- Stops a toothed belt from running off the open lower end of its large pulley.
- Pulley: 60.4 mm over the teeth and 58.0 at the groove floors. Below the teeth a round spigot, 57.4 mm across and 0.6 high, stands out.
- Belt: its back runs at 62.9 mm diameter.
- Room: a fixed plate lies 1.1 mm below the teeth's lower face; fixed posts begin 34.5 mm from the axis. The tips of two M2 screws stand 0.5 mm out of the plate, from 32.1 mm off the axis.
- Load: only the belt's light sideways drift. It turns with the pulley.
- 20 a year, used indoors.

The 1.1 mm gap under the pulley calls for thin sheet. At 0.6 mm the ring ends flush with the spigot and leaves 0.5 mm to the fixed plate. It is laser cut from 5052 aluminium, flat, with no bends.

The outside is 63.5 mm, 0.3 mm beyond the belt's back all round, so the belt's whole edge meets the flange. That still clears the posts by 2.8 mm, but the screw tips, which reach the level of the ring's underside, by only 0.3 mm, so the ring should not grow.

The bore is 57.6 mm: 0.2 mm over the spigot, which centres the ring and leaves room for adhesive. It is also smaller than the groove floors, so the ring closes each groove's end. Drift is the only load, so a bond is enough and no screws take up the gap.

The part in OpenSCAD (millimetres):

```openscad
// Pulley flange.

$fn = 192;

PULLEY_FLANGE_D = 63.5;
PULLEY_SPIGOT_D = 57.4;
FLANGE_T = 0.6;
FLANGE_BORE = PULLEY_SPIGOT_D + 0.2;

module pulley_flange() {
    linear_extrude(FLANGE_T)
        difference() {
            circle(d = PULLEY_FLANGE_D);
            circle(d = FLANGE_BORE);
        }
}

pulley_flange();
```
